Along the right side of a 1,500 mm welding track, a running edge guides two grooved rollers that press sideways with up to 250 N each; measured from the track's centre line and the top of its strip, the grooves have their root at 37.5 mm and their middle 3 mm down, with a 4.9 mm floor and 45° flanks 4 mm deep. The edge carries and locates a strip 4 mm thick with a 5 mm layer on it, both ending 27 mm from the centre and slotted at 21.5 mm, every 100 mm from 22 mm, so that fixings can drift up to 9 mm outward at the ends, while 32 mm wide blocks stand under the middle. It bends with the strip to a radius of 2 m, in damp air and 40 K of warming, and we need 200 a year plus 200 of the opposite hand.

Bending settles the material. The section is 20 mm high and its centroid lies 8.8 mm above the foot, so at 2 m its top skin stretches by 11.2 / 2,000 = 0.56%. Aluminium would see 390 MPa, well past its yield; PA6 takes it easily. Its swelling in damp air is left to the slots.

Both hands together need 600 m of profile a year, enough for an extrusion die. One die serves both, because the profile turned end for end is the opposite hand; only the drilling differs.

The 45° flanks meet at a 6 mm flat, 37 mm from the centre. The flat stays 0.5 mm off the roller's root, so the roller bears on the flanks and centres itself. The strip lies on a 10 mm wide ledge, and a 9 mm wall above it locates both layers. The ledge is 11 mm thick, which leaves room for 2.5 diameters of M4 thread in the plastic. It begins 17 mm from the centre, 1 mm clear of the blocks.

CAD program (build123d, mm):

```python
"""Right edge."""

from math import radians, tan
from build123d import *

UP = (0, 0, 1)
AHEAD = (0, 1, 0)
RAIL_L = 1500
RAIL_W = 74
STRIP_W, STRIP_T = 54, 4
RACK_T = 5
EDGE_H, EDGE_BEVEL, LEDGE_X, LEDGE_T = 16, 5, 17, 11
RAIL_SCREW_X = 21.5
RAIL_SCREWS = [22 + 100 * k for k in range(15)]


def at(point, way=UP, across=None):
    """The place at point whose z looks along way."""
    return Plane(point, x_dir=across, z_dir=way).location


def grid(xs, ys, zs):
    return [(x, y, z) for x in xs for y in ys for z in zs]


def outline(points, plane=Plane.XY, radius=0):
    with BuildSketch(plane) as sketch:
        with BuildLine():
            Polyline(*points, close=True)
        make_face()
        if radius:
            fillet(sketch.vertices(), radius)
    return sketch.sketch


def turned(profile):
    """A solid of revolution about z, from (radius, z)."""
    with BuildPart() as part:
        revolve(outline(profile, Plane.XZ), Axis.Z)
    return part.part


def feature(profile, way, points, mode=Mode.SUBTRACT):
    shape = turned(profile)
    with Locations(*[at(point, way) for point in points]):
        add(shape, mode=mode)


def point_of(d):
    """Length of a carbide drill's point."""
    return d / 2 * tan(radians(20))


def hole(way, points, d, depth, pointed=False):
    feature([(0, 0), (d / 2, 0), (d / 2, -depth), (0, -depth - pointed * point_of(d))], way, points)


def edge_section(side):
    """(x, z) of a running edge, with the ledge that the strip lies on; the strip and the layer on it both seat against its inner face."""
    inner, outer, low = STRIP_W / 2, RAIL_W / 2, RACK_T - EDGE_H
    foot = -STRIP_T - LEDGE_T
    points = [(LEDGE_X, foot), (outer - EDGE_BEVEL + foot - low, foot), (outer, low + EDGE_BEVEL), (outer, RACK_T - EDGE_BEVEL),
              (outer - EDGE_BEVEL, RACK_T), (inner, RACK_T), (inner, -STRIP_T), (LEDGE_X, -STRIP_T)]
    return [(side * x, z) for x, z in points]


with BuildPart() as part:
    extrude(outline(edge_section(1), Plane.XZ), RAIL_L, dir=AHEAD)
    hole(UP, grid([RAIL_SCREW_X], RAIL_SCREWS, [-STRIP_T]), 4, EDGE_H)

result = part.part
```
